Three upright windows in a robot's camera mast need glazing: the middle one for camera lenses, the outer two for lamps. Each window is a 40 x 824 mm opening with 10 mm corner radii in a flat 3 mm plastic wall. Their centre lines are 60 mm apart. The glazing goes on from inside, and light baffles end 3 mm behind the wall. It must let the cameras read 0.33 mm bars, keep out dust and splashes, and not shatter when a trolley knocks the mast. It carries no load. We need 450 a year.

Clear acrylic sheet passes the light, is flat enough to look through, and takes knocks better than glass. It is laser-cut, which leaves a clean edge and needs no tool.

The pane is 48 x 840 mm. That laps the window by 4 mm along each side and 8 mm at each end, room for a line of clear bonding tape all round. Neighbouring panes stay 12 mm apart.

At 2 mm thick, with 0.1 mm of tape, it ends 0.9 mm short of the baffles. A 3 mm sheet would touch them. The corners have a 6 mm radius. There are no holes, so nothing starts a crack and nothing needs sealing.

The part in build123d (millimetres):

```python
"""Upper pane."""

from build123d import *

PANE_T, PANE_LAP = 2, 4
WINDOW_W = 40
WINDOW_Z = {"lower": (335, 800), "upper": (846, 1670)}


def rounded(w, h, r=None):
    """A rounded rectangle; without r, a slot or a circle."""
    with BuildSketch() as sketch:
        if r:
            RectangleRounded(w, h, r)
        elif w == h:
            Circle(w / 2)
        else:
            SlotOverall(max(w, h), min(w, h), rotation=0 if w > h else 90)
    return sketch.face()


which = "upper"

z0, z1 = WINDOW_Z[which]
with BuildPart() as pane:
    extrude(rounded(WINDOW_W + 2 * PANE_LAP, z1 - z0 + 4 * PANE_LAP, 6), amount=PANE_T)

result = pane.part
```
